The clear housing round a crane's trolley is open at the top, where the girder's web stands in the way. This part closes the rear half.

- Datum: middle of the housing's length, at the web's centre plane, at the height of the frame's top; x along the girder, y to the rear, z up.
- The web is 5 mm thick. The lower flange's top face is at z −98.
- The end walls' outer faces are at x ±310. Each has a notch that runs from y 0 to 48 and stays open from the flange up to the top; this part must close it too.
- The rear wall's outer face is at y 223.
- M5 threads at x ±160, y 209.
- It moves along the girder and must not touch it. Small gaps matter, as an extractor draws air in through them.
- It comes off to the rear, with the girder in place. The girder's upper flange reaches out over it to y 45, with its underside at z 62. On the end wall at x −310 a cable socket, 44 mm across, stands out at y 140, z −30. Five a year.

The top and both notches can be closed by one sheet. A flat deck covers the housing out to the rear wall's face at y 223, and at each end a 42 mm wide tab bends down over the notch, outside the wall.

Gaps to the girder are 3 mm: the inner edge stops at y 5.5 beside the web, and the tabs end at z −95 above the flange. That is close enough for the extraction, and leaves room for the trolley to sway. The tabs stand 1 mm outside the end walls, but inside each bend the radius reaches 0.8 mm below the wall's top edge. So once two screws are out, the cover is lifted by 5 mm and slid 55 mm to the rear. There it is clear of the upper flange, its left tab is still 15 mm short of the cable socket, and it lifts away.

Aluminium sheet of 2 mm is light and bends without cracking at a 3 mm inner radius. Laser-cut reliefs where each tab meets the deck keep the bend from tearing the corner. The sheet is powder-coated after bending.

CAD program (CadQuery, mm):

```python
"""Rear top cover."""

import cadquery as cq


def grid(xs, ys):
    return [(x, y) for x in xs for y in ys]


def both(size):
    return -size, size


BEND = 1.5  # inner bend radius, in thicknesses
CLEAR = {3: 3.2, 4: 4.5, 5: 5.5, 6: 6.6, 8: 9, 10: 11, 12: 13.5, 18: 18.5, 20: 20.5, 32: 32.5}
GIRDER_Z = 3500
GIRDER_W = 90
GIRDER_WEB = 5
TRACK_T = 12  # thickness of the girder's lower flange
TUBE = 20
PANE_T = 4
BOX_Z = 3060
BOX_H = 300
BOX_TOP = BOX_Z + BOX_H
UPPER_W, UPPER_D, UPPER_H = 612, 438, 250
RUN_GAP = 3
COVER_T = 2
COVER_SCREWS = both(160)

end, lip, notch, edge = UPPER_W / 2 + PANE_T, GIRDER_WEB / 2 + RUN_GAP, GIRDER_W / 2 + RUN_GAP - 0.5, UPPER_D / 2 + PANE_T
tab, mid, low, relief = end + COVER_T, COVER_T / 2, GIRDER_Z + TRACK_T + RUN_GAP - BOX_TOP - UPPER_H, 3


def block(half_width, top, radius):
    """Block under the given top, with its two upper long edges rounded."""
    return (
        cq.Workplane("XZ", origin=(0, lip, 0))
        .moveTo(0, (low + top) / 2)
        .rect(2 * half_width, top - low)
        .extrude(lip - notch)
        .edges("|Y and >Z")
        .fillet(radius)
    )


plate = (
    cq.Workplane("XY")
    .moveTo(0, (notch + edge) / 2)
    .rect(2 * end, edge - notch)
    .extrude(COVER_T)
)
reliefs = (
    cq.Workplane("XY")
    .pushPoints(grid(both(end), [notch]))
    .rect(4 * relief, 2 * relief)
    .extrude(COVER_T)
)
screws = (
    cq.Workplane("XY")
    .pushPoints(grid(COVER_SCREWS, [(UPPER_D - TUBE) / 2]))
    .circle(CLEAR[5] / 2)
    .extrude(COVER_T)
)
folded = block(tab + mid, COVER_T, (BEND + 1) * COVER_T).cut(block(tab - mid, 0, BEND * COVER_T))

result = plate.cut(reliefs).cut(screws).union(folded)
```
